A back-assist suit hangs its stiff back panel from a padded shoulder yoke by several flexible links. This part is one link.

- It passes through a slot of 27 × 3.8 mm in the panel and round the bar between slot and rim. The bar is 3 mm thick, about 10 mm wide at its middle, and rounded R 1.2 mm.
- The yoke's edge lies 24 mm from the middle of the slot.
- Beyond that edge the link runs between the yoke's outer shell and its foam, where it is sewn to the shell.
- Pull: 66 N along the link, at up to 15 lifts a minute.
- It must let the panel tilt against the yoke.
- Worn against sweat, 0 to 50 °C.
- 24,000 a year.

A strip that is folded round the bar needs no hardware and hinges on it freely, so I use plain webbing, 25 mm wide and 1 mm thick. It leaves 1 mm at each end of the 27 mm slot. It is hot cut straight across the roll, which seals the ends and keeps both woven edges whole.

The turn has an inside radius of 2.5 mm, so the eye is 5 mm high and the 3 mm bar can rock in it. Past the bar the two legs close and lie flat on each other.

Both legs run 59 mm from the turn: 21 mm to the yoke's edge and 38 mm under the shell. That length gives the sewing room to catch both legs, so neither carries the pull alone. Shared, 66 N over 2 × 25 × 1 mm is 1.3 MPa. The cut length is about 129 mm.

The model, in FreeCAD:

```python
"""Yoke loop. The origin is on the inner face of the outer leg, where the turn round the bar begins: about 3 mm from the middle of the slot, toward the yoke.
+X runs to the yoke, and +Z away from the wearer."""

import FreeCAD as App
import Part
from FreeCAD import Vector
from math import cos, radians, sin

WEB = 1
YOKE_GAP, YOKE_LAP = 21, 38  # from the turn round the panel's bar to the yoke's edge; both legs run on under the shell, and are box stitched to it
SIDE_WIDE = 25

# An eye that takes the webbing round the bar and lays its tail against itself, beneath it
radius, neck, tail = 2.5, 10, YOKE_GAP + YOKE_LAP - 19
slope, turn = radians(35), 2 * WEB
ramp = (2 * radius - 0.02 - (2 * turn + WEB) * (1 - cos(slope))) / sin(slope)
inner, outer = turn, turn + WEB

leg_end = YOKE_GAP + YOKE_LAP
tail_start = neck + (inner + outer) * sin(slope) + ramp * cos(slope)
tail_end = tail_start + tail
tail_top = -0.02


def point(x, z):
    return Vector(x, -SIDE_WIDE / 2, z)


def arc(x, z, r, start, end):
    """An arc about (x, z), between two angles in degrees from +X toward +Z."""
    angles = [radians(a) for a in (start, (start + end) / 2, end)]
    return Part.Arc(*(point(x + r * cos(a), z + r * sin(a)) for a in angles)).toShape()


def face_of_webbing(lift):
    """The edges of one face of the webbing, in order from the end of the outer leg to the end of the tail."""
    bends = [
        arc(0, -radius, radius + lift, 90, 270),
        arc(neck, inner - 2 * radius, inner + lift, -90, -55),
        arc(tail_start, tail_top - outer, outer - lift, 125, 90),
    ]
    edges, start = [], point(leg_end, lift)
    for bend in bends:
        edges += [Part.makeLine(start, bend.valueAt(bend.FirstParameter)), bend]
        start = bend.valueAt(bend.LastParameter)
    return edges + [Part.makeLine(start, point(tail_end, tail_top - lift))]


outline = Part.Wire([
    *face_of_webbing(0),
    Part.makeLine(point(tail_end, tail_top), point(tail_end, tail_top - WEB)),
    *reversed(face_of_webbing(WEB)),
    Part.makeLine(point(leg_end, WEB), point(leg_end, 0)),
])
YOKE_LOOP = Part.Face(outline).extrude(Vector(0, SIDE_WIDE, 0))

result = YOKE_LOOP
Part.show(result)
```
